The lift of our wafer robot runs on a vertical guide rail, 20 mm wide and 580 mm long, with ten M5 screws at 60 mm pitch. I need the upright that holds this rail straight and joins the robot's base to its top flange.

Datum: the base's top, in the plane of the rail's back. The flange's underside is 588 mm up; above it, a flat in the datum plane, 14 mm high up to a shoulder, offers three M6 threads, 7 mm up and 20 mm apart. The base takes three M6 screws from below, 40 mm apart, and has two 8 mm dowels, 40 mm apart, between them; all five stand in a row 10 mm behind the datum plane. The runners pass 4.6 mm in front of the datum plane. A round cover of 133.5 mm inside radius has its axis 94 mm in front of that plane.

Six M6 carriage screws must be reached from behind: four 235.5 mm up, at 22 and 34.5 mm either side, and two 162.5 mm up, at 34.5 mm.

A blocked arm tips the carriage with 456 N m. Yearly need: 20.

A guide rail is only as straight as its seat. I mill the upright, 110 x 20 mm and 602 mm long, from one bar of 6061-T6 that is 25 mm thick, as the ledge stands in front of the 20 mm, and cut the seat, a side ledge and both ends in one set-up, so that the rail stands square to the base. The rail is pushed against the ledge before it is screwed down. The ledge is 2.5 mm high, and the runners pass 2.1 mm clear of it.

The top 14 mm lie against the flange's flat, held by three M6 screws from behind. Three more and the two dowels fix the foot. Six 11 mm holes let a key through to the carriage's screws. The rear corners lie 127 mm from the cover's axis, inside its 133.5 mm.

With hinged ends, 456 N m over 588 mm gives 776 N at each end. At the row of four holes, 352 mm below the flange, that makes 273 N m. There 66 x 20 mm remain and see 62 MPa, well below the yield point.

The part in FreeCAD (millimetres):

```python
"""Spine."""

import FreeCAD as App
import Part
from FreeCAD import Vector

PROFILE = 40
FRAME_LOW = 90
SILL_Z = FRAME_LOW + PROFILE
ROBOT_PLATE_T = 12
ROBOT_BASE_T = 15
ROBOT_Z = SILL_Z + ROBOT_PLATE_T
BASE_TOP = ROBOT_Z + ROBOT_BASE_T
FLANGE_Z = 745
SPINE_W, SPINE_T, SPINE_Y = 110, 20, 94
SPINE_L = FLANGE_Z - BASE_TOP
RAIL_LEDGE, RAIL_LEDGE_H = (10, 16), 2.5  # the guide rail is pushed against it
LIFT_RANGE, BUFFER_H = (-5, 335), 10
GUIDE_RAIL_L = 580
GUIDE_RAIL_PITCH = 60
RUNNER_H = 30
CARRIAGE_TOP = FLANGE_Z - LIFT_RANGE[1] - BUFFER_H
CARRIAGE_T = 15
LIFT_BRACKET_T = 12
MOTOR_PLATE_TOP = 327
CARRIAGE_Y = SPINE_Y - RUNNER_H - LIFT_BRACKET_T
CLEAR = {2: 2.4, 2.5: 2.9, 3: 3.4, 4: 4.5, 5: 5.5, 6: 6.6, 8: 9}
COUNTERBORE = {3: 6.5, 4: 8, 5: 9.5, 6: 11, 8: 15}
DOWN = Vector(0, 0, -1)
BACK = Vector(0, 1, 0)
FRONT = Vector(0, -1, 0)
BOTH = (-1, 1)


def drill(shape, places, out, d, depth):
    """Holes from places on a face; out points out of the face."""
    return shape.cut([Part.makeCylinder(d / 2, depth, p, -out) for p in places])


def counterbore(shape, places, out, m, sunk, depth):
    shape = drill(shape, places, out, CLEAR[m], depth)
    return drill(shape, places, out, COUNTERBORE[m], sunk)


SPINE_HOLES = [Vector(x, SPINE_T / 2, 0) for x in (-40, 0, 40)]
SPINE_DOWELS = [Vector(s * 20, SPINE_T / 2, 0) for s in BOTH]
SPINE_TOP_HOLES = [Vector(x, SPINE_T, SPINE_L + 7) for x in (-20, 0, 20)]
TENON = 14  # the spine reaches so far up the flange's flat
GUIDE_RAIL_HOLES = [Vector(0, 0, SPINE_L / 2 + (k - 4.5) * GUIDE_RAIL_PITCH) for k in range(10)]
CARRIAGE_HOLES = [Vector(s * x, CARRIAGE_Y, -CARRIAGE_T / 2) for x in (34.5, 22) for s in BOTH]
MOTOR_PLATE_HOLES = CARRIAGE_HOLES[:2]
LIFT_BRACKET_HOLES = ([p + Vector(0, 0, CARRIAGE_TOP) for p in CARRIAGE_HOLES]
                      + [p + Vector(0, 0, MOTOR_PLATE_TOP) for p in MOTOR_PLATE_HOLES])

spine = Part.makeBox(SPINE_W, SPINE_T, SPINE_L + TENON, Vector(-SPINE_W / 2, 0, 0))
ledge = Part.makeBox(RAIL_LEDGE[1] - RAIL_LEDGE[0], RAIL_LEDGE_H, GUIDE_RAIL_L,
                     Vector(RAIL_LEDGE[0], -RAIL_LEDGE_H, (SPINE_L - GUIDE_RAIL_L) / 2))
spine = spine.fuse(ledge).removeSplitter()
spine = drill(spine, SPINE_HOLES, DOWN, 6, 16)
spine = drill(spine, SPINE_DOWELS, DOWN, 8, 13)
spine = counterbore(spine, SPINE_TOP_HOLES, BACK, 6, 7, SPINE_T)
spine = drill(spine, GUIDE_RAIL_HOLES, FRONT, 5, 14)
key_holes = [p + Vector(0, SPINE_T - CARRIAGE_Y, -BASE_TOP) for p in LIFT_BRACKET_HOLES]
spine = drill(spine, key_holes, BACK, COUNTERBORE[6], SPINE_T)  # a key reaches the carriage's screws

result = spine
Part.show(result)
```
